One side of a palletizing robot's elbow needs a short shaft that carries the forearm's bearing from the lower arm's ear, with up to 35 kN across it while the joint swings. Depths count inward from the ear's outer face: the ear is 42 mm thick, with a 90 mm bore and six M10 threads on a 116 mm circle; the forearm begins at 47, with a 90 × 130 × 12 shaft seal from 47 to 59; and the inner ring of a taper roller bearing 30214, bore 70, lies from 62 to 86, with a 0.5 mm shim of 70 × 90 in front of it that sets the preload. Fitters must be able to change that shim on site without hammering, grease must stay in and cement dust out, and 200 shafts are needed a year.

Changing the shim decides the fits. Both the 90 mm body and the 70 mm journal are ground to slide, with 0.04 mm of play. The preload clamps the inner ring against shim and shoulder, and the joint only swings, so the ring needs no press fit. Two M10 threads in the flange jack the shaft out.

The body is 61.5 mm long, so the shim fills the last half millimetre to the ring. It passes through the ear and goes on as the land of the seal, which is hardened. Strength is no concern: 35 kN at 32 mm from the ear gives 1.1 kN m, or 16 MPa in a 90 mm section.

A flange of 140 × 16 takes six M10 screws with sunk heads, and the jacking threads lie between them. An O-ring groove just under the flange closes the bore. The material is 42CrMo4, turned.

The seal's lip decides the body's end. A 1 mm chamfer would stop at 88 mm and could cut or fold the lip at each change of shim, so the end has a polished lead-in at 30 degrees to the axis down to 85.5 mm, 3.9 mm long. It begins 57.6 mm deep, 7 mm past the lip, which points outward. The shim goes in ahead of it, and a square edge of 90 could do the same harm; the shim's designer is asked to take its outside down to 85.

The corner between journal and shoulder has an undercut DIN 509 F 0.6 × 0.3. Without it the shim, with only 0.1 to 0.2 mm of room round the journal, would ride on the corner's radius; now it lies flat from 74 mm outward. The notch does no harm: 35 kN at 12.5 mm from the shoulder gives 0.44 kN m, or 13 MPa in a 69.4 mm section and about 40 at the notch's root.

The model, in OpenSCAD:

```openscad
// Stub shaft. The far stub of the elbow. The ear's outer face is z = 0, under the flange, and the shaft goes in toward -Z. It slides into its bearing, so that it can be drawn to change the shim; the preload clamps the inner ring against its shoulder.

$fn = 180;
eps = 0.01;

SCREW_D = 10;
CLEAR = 11;
COUNTERBORE = 18;
COUNTERBORE_DEPTH = 10.5;
PLAY = 0.04;

BEARING_BORE = 70;  // 30214
BEARING_WIDTH = 24;
O_RING_CORD = 2;
RING_DEPTH = 4;
SHIM_T = 0.5;
STUB_FLANGE_D = 140;
STUB_FLANGE_T = 16;
STUB_D = 90;
STUB_L = 62 - SHIM_T;
STUB_RING_R = 58;
STUB_SCREWS = [for (k = [0:5]) 60 * k];
STUB_JACKS = [30, 210];
CHAMFER = 1;

// the body's end, polished, which opens the seal's lip; the angle is to the axis
LEAD_IN_D = 85.5;
LEAD_IN_ANGLE = 30;

// DIN 509 F 0.6 x 0.3: radius, depth, length along the journal, height up the shoulder
UNDERCUT = [0.6, 0.3, 2.5, 2.1];
UNDERCUT_RUN_ANGLE = 15;
UNDERCUT_RISE_ANGLE = 8;

STUB_END = STUB_L + SHIM_T + BEARING_WIDTH;
d = BEARING_BORE - PLAY;

// The half sections below are drawn as (radius, z).

module shaft_section() {
    body_r = (STUB_D - PLAY) / 2;
    flange_r = STUB_FLANGE_D / 2;
    polygon([
        [0, -STUB_END],
        [d / 2 - CHAMFER, -STUB_END],
        [d / 2, -STUB_END + CHAMFER],
        [d / 2, -STUB_L],
        [body_r, -STUB_L],
        [body_r, 0],
        [flange_r, 0],
        [flange_r, STUB_FLANGE_T - CHAMFER],
        [flange_r - CHAMFER, STUB_FLANGE_T],
        [0, STUB_FLANGE_T]
    ]);
}

// The room of an O-ring on a spigot of diameter d.
module ring_groove(d, cord) {
    translate([d / 2 - 0.8 * cord, -RING_DEPTH - 0.7 * cord])
        square([0.8 * cord + 1, 1.4 * cord]);
}

// The room round the lead-in of a body of diameter d that ends at that height.
module lead_in(d, end) {
    r = LEAD_IN_D / 2;
    steep = 1 / tan(LEAD_IN_ANGLE);
    polygon([
        [r - 1, end - steep],
        [d / 2 + 1, end - steep],
        [d / 2 + 1, end + (d / 2 + 1 - r) * steep]
    ]);
}

// The room of the undercut between a journal of diameter d and the shoulder above it.
module undercut(d, shoulder) {
    radius = UNDERCUT[0];
    deep = UNDERCUT[1];
    long = UNDERCUT[2];
    high = UNDERCUT[3];
    r = d / 2;
    run = deep / tan(UNDERCUT_RUN_ANGLE);
    rise = high * tan(UNDERCUT_RISE_ANGLE);
    back = radius / tan((90 - UNDERCUT_RISE_ANGLE) / 2);
    hull() {
        polygon([
            [r + deep, shoulder - long - run],
            [r - deep + 2 * high, shoulder - rise],
            [r - deep, shoulder - long + run]
        ]);
        translate([r - deep + radius, shoulder + rise - back])
            circle(radius);
    }
}

module counterbored_hole() {
    translate([0, 0, -eps])
        cylinder(d = CLEAR, h = STUB_FLANGE_T + 2 * eps);
    translate([0, 0, STUB_FLANGE_T - COUNTERBORE_DEPTH])
        cylinder(d = COUNTERBORE, h = COUNTERBORE_DEPTH + eps);
}

module jack_hole() {
    translate([0, 0, -eps])
        cylinder(d = SCREW_D, h = STUB_FLANGE_T + 2 * eps);
}

difference() {
    rotate_extrude()
        difference() {
            shaft_section();
            lead_in(STUB_D - PLAY, -STUB_L);
            undercut(d, -STUB_L);
            ring_groove(STUB_D, O_RING_CORD);
        }
    for (a = STUB_SCREWS)
        rotate([0, 0, a]) translate([STUB_RING_R, 0, 0]) counterbored_hole();
    for (a = STUB_JACKS)
        rotate([0, 0, a]) translate([STUB_RING_R, 0, 0]) jack_hole();
}
```
